A spray drone's lift-out tank rests on the two rails of its frame. Four seats, two on each rail, carry it and keep it central.

- Below: the rail's top, 20 mm wide. Its edges are rounded at 1.5 mm, so 17 mm of it is flat.
- Above: the tank's flank, which is 2 mm over the rail at the rail's inner edge and climbs outward at 35°.
- Load: a full tank of about 34 kg, at twice its weight in a hard landing, shared by four.
- The tank is smooth polyethylene with a 3 mm wall and must not be dented or chafed by vibration.
- The seat stays on the rail when the tank is lifted out. It meets pesticide, fertiliser and sun.
- 800 a year.

The tank needs a soft bed that stands weather and farm chemicals, so the seat is EPDM rubber. Its section doesn't change along the rail, which suits an extruded wedge cut to length, and it is glued down.

The wedge is 18 mm wide, a little less than the rail. It is 2 mm high at the inner edge and 2 + 18 x tan 35° = 14.6 mm at the outer one, so it fills the gap and its slope pushes the tank back to the middle.

Length sets the pressure. Each seat carries 34 x 9.81 x 2 / 4 = 167 N downward, or 204 N square to the slope. At 80 mm long the face has 80 x 22 = 1760 mm². Its inner 1.5 mm lies over the rail's rounded edge and bears little, which leaves 80 x 20 = 1600 mm² and a mean pressure of 0.13 MPa. The wedge is stiffest where it is thinnest, so beside that rounded edge the pressure rises to about 2.4 times the mean, or 0.3 MPa. That is still gentle on both the rubber and the tank's wall.

The part in build123d (millimetres):

```python
"""Tank seat."""

import math
from build123d import *

RAIL_W = 20
SEAT_L = 80
SEAT_TOE = 2
SEAT_ANGLE = 35


def tan(degrees):
    return math.tan(math.radians(degrees))


def outline(corners, plane=Plane.XY):
    """A face through corners (u, v), or (u, v, radius) where they are rounded."""
    face = Face(Wire.make_polygon([c[:2] for c in corners]))
    for u, v, radius in (c for c in corners if len(c) == 3):
        face = face.fillet_2d(radius, [min(face.vertices(), key=lambda p: math.hypot(p.X - u, p.Y - v))])
    return plane * (face if face.normal_at().Z > 0 else -face)


SEAT_SECTION = [(0, 0), (RAIL_W - 2, 0), (RAIL_W - 2, SEAT_TOE + (RAIL_W - 2) * tan(SEAT_ANGLE)), (0, SEAT_TOE)]

with BuildPart() as seat:
    extrude(outline(SEAT_SECTION, Plane.XZ), SEAT_L / 2, both=True)

result = seat.part
```
